Three M5 × 0.5 proximity switches, 16 mm long, tell a spindle's control whether a tool is released, clamped or missing, and this carrier holds them 0.3 mm from a 28 mm flange, 2 mm wide, on the turning drawbar nut. With the flange's clamped position as datum, it moves to 3.6 mm in front (released) and 2.5 mm behind (empty); a 45 mm lock nut turns up to 13 mm in front, encoder screws end 21 mm in front, a fixed plate starts 16 mm behind, and the surrounding wall has a 96 mm bore with two M3 set screws, 16 and 12 mm in front. Three 7.6 mm motor leads pass at 41 mm radius (206, 270 and 333°) and must stay off a 72 mm part that floats in front, an encoder cable passes at 45° and 31.5 mm radius and a probe cable at 137° and 41 mm, where the switch cables leave too; oil mist is present, and 300 are wanted per year.

All three switches sit in one piece, so a single lengthways adjustment sets them together. Their threads are 3.6 mm ahead of the clamped station, on it and 2.5 mm behind. A 5 mm switch is wider than these steps, so they are spread round a boss at 10, 85 and 120°.

The boss is 48 mm outside and 36 mm inside, which clears the flange by 4 mm. In front, a 48 mm recess 9 mm deep lets the lock nut turn with 1.5 mm round it.

A 12 mm thick disc, 95.96 mm across, slides in the wall's bore and gives the set screws a plain rim to press on. Its 10 mm cable holes have chamfered mouths; those for the motor leads take rubber seals, which hold the leads clear of the floating part. Two M4 threads are for clips that lead the farthest switch's cable round to the exit.

The load is little more than the switches' weight, so 6061-T6 is enough, and it turns and drills quickly.

The part in OpenSCAD (millimetres):

```openscad
// Switch carrier. z runs to the rear from the disc's front face; the middle of the clamped flange is at z = 20.
// Angles run anticlockwise, seen from the rear. x and the X_ values are stations along the spindle, from its nose.

$fn = 96;
eps = 0.01;

EDGE = 0.4;  // chamfer on turned edges
RUN = 0.04;

BORE = 96;
POWER = [206, 270, 333];  // angles of the motor leads
SENSOR = 137;
CABLE_R = 41;
STOP_GAP = 0.1;
LEAD_SEAL_D = 10;
READER = 45;
READER_R = 31.5;
RELEASE = 3.5 + STOP_GAP;
OVERTRAVEL = 2.5;
X_BAR_NUT = 302;
TARGET_Z = 62;
X_CARRIER = 344;
CARRIER_T = 12;
CARRIER_H = 28;
CARRIER_BOSS_D = 48;
CARRIER_BORE = 36;
RECESS_D = 48;
RECESS_DEPTH = 9;

// [angle, x]: released, clamped, empty
SWITCHES = [for (s = [[10, -RELEASE], [85, 0], [120, OVERTRAVEL]])
    [s[0], X_BAR_NUT + TARGET_Z + s[1]]];
SWITCH_THREAD = 5;

CLIPS = [68, 102];  // two P-clips lead the cable of the farthest switch round the wall
CLIP_R = 44;
CLIP_EYE = 9.5;

// [angle, radius]; seals in the first three hold the motor leads off the floating part in front
CABLE_WAYS = [
    for (a = POWER) [a, CABLE_R],
    [SENSOR, CABLE_R],
    [READER, READER_R + 1]
];


module turned() {
    flange = (BORE - RUN) / 2;
    boss = CARRIER_BOSS_D / 2;
    recess = RECESS_D / 2;
    bore = CARRIER_BORE / 2;
    rotate_extrude($fn = 192)
        polygon([
            // outside
            [flange - EDGE, 0],
            [flange, EDGE],
            [flange, CARRIER_T - EDGE],
            [flange - EDGE, CARRIER_T],
            [boss, CARRIER_T],
            [boss, CARRIER_H - EDGE],
            [boss - EDGE, CARRIER_H],
            // inside
            [bore + EDGE, CARRIER_H],
            [bore, CARRIER_H - EDGE],
            [bore, RECESS_DEPTH + EDGE],
            [bore + EDGE, RECESS_DEPTH],
            [recess, RECESS_DEPTH],
            [recess, EDGE],
            [recess + EDGE, 0]
        ]);
}

// Through hole with chamfered mouths.
module cable_way(d, thickness) {
    mouth = d + 1.4;
    sink = mouth / 2 + eps;
    translate([0, 0, -eps])
        cylinder(d = d, h = thickness + 2 * eps);
    translate([0, 0, -eps])
        cylinder(r1 = sink, r2 = 0, h = sink);
    translate([0, 0, thickness + eps - sink])
        cylinder(r1 = 0, r2 = sink, h = sink);
}

// Blind hole down from z = 0, tapped to depth, and drilled three pitches further.
module tapped_hole(d, pitch, depth) {
    core = d - pitch;  // the stock drill for a thread
    drilled = depth + 3 * pitch;
    point_length = core / 2 / tan(140 / 2);
    rotate_extrude()
        polygon([
            [0, eps],
            [d / 2, eps],
            [d / 2, -depth],
            [core / 2, -depth],
            [core / 2, -drilled],
            [0, -drilled - point_length]
        ]);
}

// Radial hole from radius outer down to inner.
module cross_hole(angle, z, outer, inner, d) {
    rotate([0, 0, angle])
        translate([inner, 0, z])
            rotate([0, 90, 0])
                cylinder(d = d, h = outer - inner + 1);
}


difference() {
    turned();

    for (way = CABLE_WAYS)
        rotate([0, 0, way[0]])
            translate([way[1], 0, 0])
                cable_way(LEAD_SEAL_D, CARRIER_T);

    // M4 for the clips
    for (a = CLIPS)
        rotate([0, 0, a])
            translate([CLIP_R - CLIP_EYE, 0, CARRIER_T])
                tapped_hole(4, 0.7, 8);

    for (s = SWITCHES)
        cross_hole(s[0], s[1] - X_CARRIER, CARRIER_BOSS_D / 2, CARRIER_BORE / 2 - 1, SWITCH_THREAD);
}
```
